Needed: the lid over a robotic mower's two charging plates, at the front of its body.

- Datum: x from the centreline, y forward from the rear axle, z from the ground.
- The plates lie flat on the body at z 261, 2 mm thick, one each side. Their outer edges run from x 51, y 377 to x 43.4, y 443 and must stay bare for the station's contacts, which press inward with 10 N each. The body's top ends about 7 mm inside these edges. Toward the centreline each plate narrows to x 10, where it runs from y 385 to 435, and a tab for its lead reaches x 2.
- Each plate has two 7.2 mm holes, at (25, 392) and (21, 428), mirrored on the left.
- Under every hole the body has a well, 8 mm across at its floor, which is at z 250. A 2.9 mm screw comes up through the floor.
- The plates carry 28 V and must never touch each other.
- Outdoors, in rain and sun; 20,000 a year.

The lid must hold two live plates exactly, yet leave their edges open. Four bosses do most of the work. They pass through the plates' holes with about 0.2 mm to spare all round and reach down into the wells, where the screws pull them down. The contacts' 10 N goes from the plate into these bosses, and the plates can't drift toward each other.

The lid's sides follow the wedge but stay 0.6 to 0.8 mm inside the plates' edges, so the contacts touch metal first. Slots 2 mm deep take the plates, but the lid's rim can't hold them down on the body. It bears only on a strip 6.5 mm wide along their outer edges, and all but 0.4 mm of that strip lies beyond the body's top; further in, 1.6 mm is free above each plate, so with the rim alone it would rock. Each boss therefore has four ribs under the top, 1.5 mm thick, that reach 3 mm out from it and press the plate onto the body at z 263. The bosses end 0.3 mm above the wells' floors: boss, well and plate may each be 0.1 mm out, and a boss that landed first would keep its ribs off the plate.

The top is 2.6 mm thick over a hollow, and its edges slope so that rain runs off. A low ridge runs over each plate.

ASA insulates and stands the sun. All bosses, ribs and slots point down, so a plain two-part tool forms them, and no screw shows from above.

The model, in CadQuery:

```python
"""Charging nose."""

import math
import cadquery as cq

SIDES = (-1, 1)
SMALL_SCREW = (2.9, 2.3, 3.2, 6.2)  # thread-forming screw: thread, pilot, clearance hole, boss


def tan(degrees):
    return math.tan(math.radians(degrees))


def pairs(*places):
    return [(s * x, *rest) for x, *rest in places for s in SIDES]


def both(half):
    """A whole outline from its right half, which runs from the rear to the front."""
    return half + [(-x, *rest) for x, *rest in half[::-1]]


def outline(corners, z=0, inset=0):
    """A wire through corners (x, y, radius), anticlockwise, drawn in by inset."""
    points, turns = [cq.Vector(x, y, z) for x, y, _ in corners], []
    for i, (p, corner) in enumerate(zip(points, corners)):
        a, b = (p - points[i - 1]).normalized(), (points[(i + 1) % len(points)] - p).normalized()
        p = p + cq.Vector(-a.y - b.y, a.x + b.x, 0) * (inset / (1 + a.dot(b)))
        half = a.getAngle(b) / 2
        r = max(corner[2] - inset, 0.3) if corner[2] else 0
        turns.append((p - a * (r * math.tan(half)), p + (b - a).normalized() * (r * (1 / math.cos(half) - 1)), p + b * (r * math.tan(half))))
    edges = []
    for i, turn in enumerate(turns):
        edges.append(cq.Edge.makeLine(turns[i - 1][2], turn[0]))
        if corners[i][2]:
            edges.append(cq.Edge.makeThreePointArc(*turn))
    return cq.Wire.assembleEdges(edges)


def prism(corners, z0, z1, inset=0, draft=1, edge=0):
    """The outline holds at z0 and narrows by the draft toward z1, where its edge may be bevelled."""
    lean, way = abs(z1 - z0) * tan(draft), math.copysign(1, z1 - z0)
    levels = [(z0, inset), (z1 - way * edge, inset + lean)]
    if edge:
        levels.append((z1, inset + lean + edge))
    return cq.Solid.makeLoft([outline(corners, *level) for level in levels], True)


def spun(profile):
    """A profile of (radius, z) turned about z."""
    return cq.Workplane("XZ").polyline(profile).close().revolve(360, (0, 0), (0, 1))


def peg(d, z0, z1, draft=1):
    """Diameter d holds at z0 and narrows by the draft toward z1."""
    return spun([(0, z0), (d / 2, z0), (d / 2 - abs(z1 - z0) * tan(draft), z1), (0, z1)])


def pilot(z, depth, screw):
    """The hole for a thread-forming screw that enters upward at z, with its lead-in."""
    r = screw[1] / 2
    return spun([(0, z - 1), (r + 0.5, z - 1), (r + 0.5, z), (r, z + 0.8), (r - depth * tan(0.55), z + depth), (0, z + depth)])


NOSE_Z = 261
PLATE_T = 2
NOSE_SCREWS, NOSE_WELL_Z = pairs((25, 392), (21, 428)), 250
NOSE_LID = [(51, 372, 2), (42, 448, 2)]

lid, under = both(NOSE_LID), NOSE_Z + PLATE_T
foot = NOSE_WELL_Z + 0.3  # the bosses stop short of the wells' floors, so that their ribs land on the plates first

levels = [(NOSE_Z, 0.1), (under, 0), (under + 2, 0.15), (under + 4.2, 9)]
nose = cq.Workplane(obj=cq.Solid.makeLoft([outline(lid, *level) for level in levels], True))

for s in SIDES:  # a ridge over each plate
    ridge = [(s * x, y, 0) for x, y in ((38, 386), (47, 386), (40, 441), (28, 441))][::s]
    nose = nose.union(prism(ridge, under + 1.5, under + 5, draft=25))

nose = nose.cut(prism(lid, NOSE_Z - 1, under + 1.6, inset=6.5, edge=1.2))
for s in SIDES:
    plate = [(s * x, y, 0) for x, y in ((30, 380.4), (58, 374.8), (58, 447.2), (30, 440.4))][::s]
    nose = nose.cut(prism(plate, NOSE_Z - 1, under))

boss = peg(6.9, under + 3, foot)
# crossed ribs that press the plate down
ribs = [prism(both(half), under + 2, under) for half in ([(6.4, -0.75, 0), (6.4, 0.75, 0)], [(0.75, -6.4, 0), (0.75, 6.4, 0)])]
hole = pilot(foot, 14, SMALL_SCREW)
for x, y in NOSE_SCREWS:
    nose = nose.union(boss.translate((x, y, 0)))
    for rib in ribs:
        nose = nose.union(rib.translate(cq.Vector(x, y, 0)))
    nose = nose.cut(hole.translate((x, y, 0)))

result = nose
```
